In a DN100 butterfly valve this stem swings the disc a quarter turn and carries its thrust, 13.4 kN at 16 bar from either side, to 18 mm bushes that lie 61.5 to 86.5 mm above and below the pipe axis, with a third at 122.7 to 147.7 mm above it. Measured up from that axis, it meets the disc's 18 mm hub bore (ending at 47.5 mm each way), a 6 mm cross pin at 25 mm, an O-ring at 147.7 to 151 mm that is slid on from above, a 1.2 mm gap between two neck washers at 152 mm, which sets its height, and a 14 mm square socket from 161.5 to 180 mm with sides parallel to the pin. The hole below is blind at 90 mm, the drive can apply 93 N m, the oil or fuel reaches 100 °C, pressure must never eject the stem, and 3,000 are needed a year.

Bending decides the material. Half the thrust acts 26.5 mm from the hub's end to the bush's middle: 32 x 6,700 x 26.5 / (π x 17.95³) = 313 MPa. Annealed 304 would yield, and annealed 420, at about 345 MPa, would leave only 10%. So I take 420 bar quenched and tempered to a yield of at least 600 MPa, turned and ground to 17.95 mm for the 18 mm bushes.

The top is milled to a 13.95 mm square, 16.5 mm long. At 93 N m its inscribed circle sees 16 x 93,000 / (π x 13.95³) = 174 MPa in shear.

A groove 1.3 mm wide, starting at 152 mm, takes a circlip between the neck washers. It sets the height and holds the stem against 253 mm² x 1.6 MPa = 405 N. The foot stops 2 mm above the blind floor, so the two don't compete.

The O-ring has to pass the square and its shoulder. Ramps 0.8 mm deep and 2.5 mm long, at the top and on both sides of the shoulder, lift it over those edges. The circlip groove below them has sharp edges and no ramp, so the ring goes past it on a thin sleeve, which is then drawn off upwards.

The part in build123d (millimetres):

```python
"""Stem."""

from build123d import *

CUT = Mode.SUBTRACT
FLANGE_TOP = 161
STEM_D = 17.95
STEM_FOOT = -88
STEM_TOP = 178
STEM_SQUARE = 14
STEM_LEAD = (0.8, 2.5)  # depth, length: ramps of 18 degrees lead the seal onto the square and over its shoulder
CLIP_FLOOR = 151
STEM_SHOULDER = FLANGE_TOP + 0.5
STEM_GROOVE = (17, CLIP_FLOOR + 1, 1.3)
STEM_RAMPS = [(STEM_D, STEM_SHOULDER - STEM_LEAD[1]), (STEM_D - 2 * STEM_LEAD[0], STEM_SHOULDER), (STEM_D, STEM_SHOULDER + STEM_LEAD[1]), (STEM_D, STEM_TOP - STEM_LEAD[1]), (STEM_D - 2 * STEM_LEAD[0], STEM_TOP)]
PIN_D = 6
PIN_AT = 25


def revolved(points, axis=Axis.Z, mode=Mode.ADD):
    """Revolves (radius, height) points; a third number rounds that corner."""
    with BuildSketch(Plane.XZ if axis == Axis.Z else Plane.XY) as half:
        add(outline(points))
    revolve(half.sketch, axis, mode=mode)


def outline(points):
    with BuildSketch() as sketch:
        Polygon(*[p[:2] for p in points], align=None)
        for x, y, r in (p for p in points if len(p) == 3):
            fillet(sketch.vertices().sort_by_distance((x, y, 0))[0], r)
    face = sketch.face()
    return face if face.normal_at().Z > 0 else -face


def grooves(rows, outside):
    for root, start, width in rows:
        revolved([(root / 2, start), (outside, start), (outside, start + width), (root / 2, start + width)], mode=CUT)


r = STEM_D / 2
with BuildPart() as part:
    revolved([(0, STEM_FOOT), (r - 1, STEM_FOOT), (r, STEM_FOOT + 2), *[(d / 2, z) for d, z in STEM_RAMPS], (0, STEM_TOP)])
    grooves([STEM_GROOVE], STEM_D)
    with BuildSketch(Plane.XY.offset(STEM_SHOULDER)):
        Circle(STEM_D)
        Rectangle(STEM_SQUARE - 0.05, STEM_SQUARE - 0.05, mode=CUT)
    extrude(amount=STEM_TOP - STEM_SHOULDER, mode=CUT)
    with Locations(Plane.YZ), Locations((0, PIN_AT)):
        Hole(PIN_D / 2)

result = part.part
```
